The tip of a robot's soldering iron sits on a tapered heater. This part draws it up onto the taper and is undone by hand, cold, for a change of tip. Heights are from the tip's point, along the iron.

- Tip: 7.5 mm across up to 22 mm, where a step widens it to 9.5 mm; that shank ends at 42 mm.
- Heater: 6.5 mm across above the tip; its base has an M14 × 1 outside thread from 60.5 to 66.5 mm. A clamp starts at 67 mm.
- Tightening torque is about 1 N m.
- The tip runs at 400 °C and the base should stay near 50 °C: pass less than 10 W between them.
- Keep within 20 mm across, and slim near the point, to reach between components.
- Flux fumes surround it.
- 200 a year.

Heat decides the shape. Stainless 303 conducts poorly, stands 400 °C and flux, and turns well. Between 28 and 54.5 mm the wall is only 0.8 mm (14 outside, 12.4 bore), a section of 33 mm². Over these 26.5 mm and 350 K it passes at most 0.018 × 33 × 350/26.5 = 7.8 W, with the steel's conductivity at its mean of 225 °C. Keeping a 10 mm bore all the way would pass 18 W.

The thin wall is strong enough: 1 N m on the M14 thread pulls about 360 N, or 11 MPa.

At the front, a 7.8 mm mouth leaves a lip that bears on the tip's step. A short 10 mm bore guides the shank, and above it the wider bore stands clear. Outside, a cone narrows the end to 9.8 mm. A collar 17 mm across and 10 mm long gives the fingers a grip, and ends 1 mm short of the clamp. It has a straight knurl with a pitch of 0.8 mm, because 1 N m takes 59 N at each side, more than fingers hold on smooth steel. The program calls for the knurl in a note and leaves its ridges out. It is rolled before the bores are turned, as they leave only 1.1 mm of wall under its 0.4 mm deep grooves. All bores step down from the collar end, so they are turned from one side.

CAD program (CadQuery, mm):

```python
"""Iron sleeve. Screws onto the heater's base by its knurled collar, and draws the tip up on the taper."""

import cadquery as cq


def turned(profile):
    """Revolves a profile of (diameter, z) about z."""
    points = [(d / 2, z) for d, z in profile]
    return cq.Workplane("XZ").polyline(points).close().revolve(360, (0, 0, 0), (0, 1, 0))


HEATER_BASE = 14
TIP_SHANK = 9.5
TIP_NOSE = 7.5
TIP_SHOULDER = 22
SLEEVE_D = 14
SLEEVE_Z = (18, 66)
# The collar gets a straight knurl, pitch 0.8, 17 across its crests, rolled before boring
SLEEVE_COLLAR, SLEEVE_BORE, SLEEVE_GUIDE, SLEEVE_THREAD = (17, 56), 12.4, 28, 6

mouth, guide, core = TIP_NOSE + 0.3, TIP_SHANK + 0.5, HEATER_BASE - 1
(low, top), (collar, collar_z) = SLEEVE_Z, SLEEVE_COLLAR
thread = top - SLEEVE_THREAD

sleeve = turned([
    (mouth, low), (mouth + 2, low), (SLEEVE_D, low + 7), (SLEEVE_D, collar_z - 1.5),
    (collar, collar_z), (collar, top), (HEATER_BASE, top), (HEATER_BASE, thread),
    (core, thread), (core, thread - 2), (SLEEVE_BORE, thread - 2), (SLEEVE_BORE, SLEEVE_GUIDE),
    (guide, SLEEVE_GUIDE), (guide, TIP_SHOULDER), (mouth, TIP_SHOULDER),
])

result = sleeve
```
